In a small robot's wheel and brush drives, torque passes through a row of gears on fixed pins. This is the second of them. Heights are from the motor's face; all teeth have a 20° pressure angle.

- It turns on a steel pin 2 mm in diameter, between fixed bosses at heights 4.3 and 10.0 mm.
- Driven by an acetal pinion: 14 teeth, module 0.5, shift +0.3, axis 13.0 mm away, teeth up to height 6.8 mm.
- It drives an acetal wheel: 33 teeth, module 0.6, shift −0.3, axis 13.8 mm away, at heights 7.1 to 9.9 mm.
- The driving pinion is one piece with a wheel of radius 9.4 mm, whose top is at height 4.1 mm.
- Peak torque 59 mN m, rarely; up to 740 rpm.
- Greased for life, and quiet.
- 120,000 a year.

Centre distances fix the teeth. At 13.0 mm and module 0.5 the wheel has 52 − 14 = 38 teeth; at 13.8 mm and module 0.6 the pinion has 46 − 33 = 13. Shifts of −0.3 and +0.3 match the mates and keep the small pinion from being undercut.

Both mates are acetal. Acetal on acetal tends to wear and squeak, so I use nylon (PA6), moulded as one piece with no joint between wheel and pinion.

The pinion's teeth carry 59 / 3.9 = 15 N on 2.8 mm of face, about 30 MPa with a form factor of 0.3. That is fine for a rare peak.

The wheel occupies heights 4.4 to 6.8 mm and the pinion runs on to 9.9 mm, leaving 0.2 mm of end play. The bore is 2.2 mm. The gate is on the wheel's face, away from the teeth. It passes only 0.3 mm over the gear below, so it must be trimmed flush.

The part in FreeCAD (millimetres):

```python
"""Second gear."""

import math
import FreeCAD as App
import Part
from FreeCAD import Vector

PIN_BORE = 2.2
PRESSURE_ANGLE, BACKLASH = 20, 0.08
SECOND_WHEEL, SECOND_PINION = (0.5, 38, -0.3), (0.6, 13, 0.3)
TIERS = [(1.9, 4.1), (4.4, 6.8), (7.1, 9.9), (10.2, 14)]  # the gears' planes, from the motor's face


def polar(r, angle):
    return Vector(r * math.cos(math.radians(angle)), r * math.sin(math.radians(angle)), 0)


def prism(face, start, end):
    """The face at height start, drawn to height end."""
    return face.translated(Vector(0, 0, start)).extrude(Vector(0, 0, end - start))


def toothed(module, teeth, shift):
    pitch, pressure = module * teeth / 2, math.radians(PRESSURE_ANGLE)
    base, tip, root = pitch * math.cos(pressure), pitch + module * (1 + shift), pitch - module * (1.25 - shift)
    involute = lambda angle: math.tan(angle) - angle
    thickness = module * (math.pi / 2 + 2 * shift * math.tan(pressure)) - BACKLASH
    half = lambda r: math.degrees(thickness / (2 * pitch) + involute(pressure) - involute(math.acos(min(base / r, 1))))
    flank = lambda middle, side: [polar(r, middle + side * half(r)) for r in (root, pitch + module * shift, tip)]
    edges = []
    for k in range(teeth):
        rising, falling, following = flank(360 * k / teeth, -1), flank(360 * k / teeth, 1), flank(360 * (k + 1) / teeth, -1)
        edges += [
            Part.Arc(*rising).toShape(),
            Part.LineSegment(rising[2], falling[2]).toShape(),
            Part.Arc(*reversed(falling)).toShape(),
            Part.LineSegment(falling[0], following[0]).toShape(),
        ]
    return Part.Face(Part.Wire(edges))


wheel = SECOND_WHEEL
pinion = SECOND_PINION
tiers = TIERS[1:3]

(low, high), (_, top) = tiers
gear = prism(toothed(*wheel), low, high)
gear = gear.fuse(prism(toothed(*pinion), high, top)).removeSplitter()
gear = gear.cut(Part.makeCylinder(PIN_BORE / 2, top - low, Vector(0, 0, low))).removeSplitter()

result = gear
Part.show(result)
```
